The back of a small gear motor's housing in a toy robot must be closed so that the motor can still be seen, and the cover must also hold the motor's lead. The housing is 24 mm across its flats, and its round opening is 21.4 mm wide, with two opposite windows 4.4 mm wide that run from 2.3 to 4.4 mm inside the rim; an encoder 8 mm across stands 0.5 mm out of the opening, and wires must bend round it to a 3 mm lead that leaves sideways at the rim, a quarter turn from the windows. A 10 N tug must neither open the cover nor reach the solder joints, and 40,000 are needed a year.

Clear polycarbonate shows the motor and bends without cracking, so the cap can snap in and needs no screws. A spigot 21.2 mm across and 4.2 mm long enters the housing, with a wall of about 1 mm that can give.

Two barbs 4 mm wide catch in the windows. They reach 0.5 mm past the opening, and their faces lie 2.4 mm below the shoulder, 0.1 mm beyond the windows' edge. A straight pull of 10 N on 4 mm² of barb makes 2.5 MPa. A tug on the lead can lift the cap at its edge and lever it about the far rim; the barbs, halfway across, then take about 20 N, or 5 MPa, which is still little for polycarbonate.

The dome is 10 mm high with 1.5 mm at its top. That leaves 8 mm above the encoder for the wires to turn.

The lead leaves through a notch whose roof stands 2.6 mm above the rim, so the 3 mm lead is squeezed by 0.4 mm as the cap goes in. It then lifts its side of the cap by nearly 0.2 mm, until the barbs meet the windows' edges, and about 0.2 mm of squeeze is left; whether that holds a 10 N tug must be tested. If the lead slips, a cable tie round it just inside the notch must stop it. Eight low ribs run up the outside. The barbs' faces are undercut, and two side cores form them.

The model, in CadQuery:

```python
"""Motor cap. A clear dome on z = 0, with a spigot below whose two barbs snap into the case. The lead leaves by a notch at +x."""

import math
import cadquery as cq

PITCH = 10  # ample length for the solids that shape the ribs and barbs
DRAFT = 1


def turned(*points):
    """A solid turned about z from its (radius, z) corners."""
    return cq.Workplane("XZ").polyline(points).close().revolve(360, (0, 0, 0), (0, 1, 0))


def block(width, depth, root, tip, draft=DRAFT):
    """A pad or pocket of that size at z = root, drafted toward z = tip."""
    less = abs(tip - root) * math.tan(math.radians(draft))
    return (
        cq.Workplane("XY", origin=(0, 0, root))
        .rect(width, depth)
        .workplane(offset=tip - root)
        .rect(width - 2 * less, depth - 2 * less)
        .loft(ruled=True)
    )


WALL = 1.5
LEAD_D = 3
LEAD_GRIP = 2.6  # height of the notch's roof above the rim; it pinches the lead as a strain relief
CASE_BORE = 21.4  # at its back
CAP_D, CAP_LENGTH, CAP_SPIGOT = 23, 10, 4.2
CAP_RIBS, CAP_RIB = 8, (2.4, 0.9)  # their width, and how far they stand out
BARB, BARB_WIDTH, BARB_FACE = 0.5, 4, 2.4  # depth of the catch, its width, and its place below the shoulder

r, spigot, catch = CAP_D / 2, CASE_BORE / 2 - 0.1, CASE_BORE / 2 + BARB
skin = [(r, 0), (r - 0.3, CAP_LENGTH - 5), (r - 1.4, CAP_LENGTH - 2), (r - 3.5, CAP_LENGTH)]
dome = turned((spigot - 1.1, -CAP_SPIGOT), (spigot - 0.1, -CAP_SPIGOT), (spigot, 0), *skin,
              (0, CAP_LENGTH), (0, CAP_LENGTH - WALL), (r - 4.1, CAP_LENGTH - WALL), (r - 2.7, CAP_LENGTH - 2.9), (spigot - 1.3, CAP_LENGTH - 5.4))
crown = turned(*[(x + CAP_RIB[1], z) for x, z in skin[:3]], (r - 3.3, CAP_LENGTH - 0.3), *[(x - 0.5, z) for x, z in skin[2::-1]])
blade = block(PITCH, CAP_RIB[0], 0, CAP_LENGTH)
ribs = (
    cq.Workplane("XY")
    .polarArray(r, 180 / CAP_RIBS, 360, CAP_RIBS)
    .eachpoint(lambda loc: blade.val().moved(loc))
    .intersect(crown)
)
bead = turned((spigot - 0.5, -CAP_SPIGOT), (spigot - 0.05, -CAP_SPIGOT), (catch, -BARB_FACE - 0.3), (catch, -BARB_FACE), (spigot - 0.5, -BARB_FACE))
notch = block(8, LEAD_D + 1.2, -CAP_SPIGOT, LEAD_GRIP, draft=4)
cap = (
    bead.intersect(cq.Workplane("XY").box(BARB_WIDTH, 2 * CAP_D, PITCH))
    .union(dome)
    .union(ribs)
    .cut(notch.translate((r, 0, 0)))
)

result = cap
```
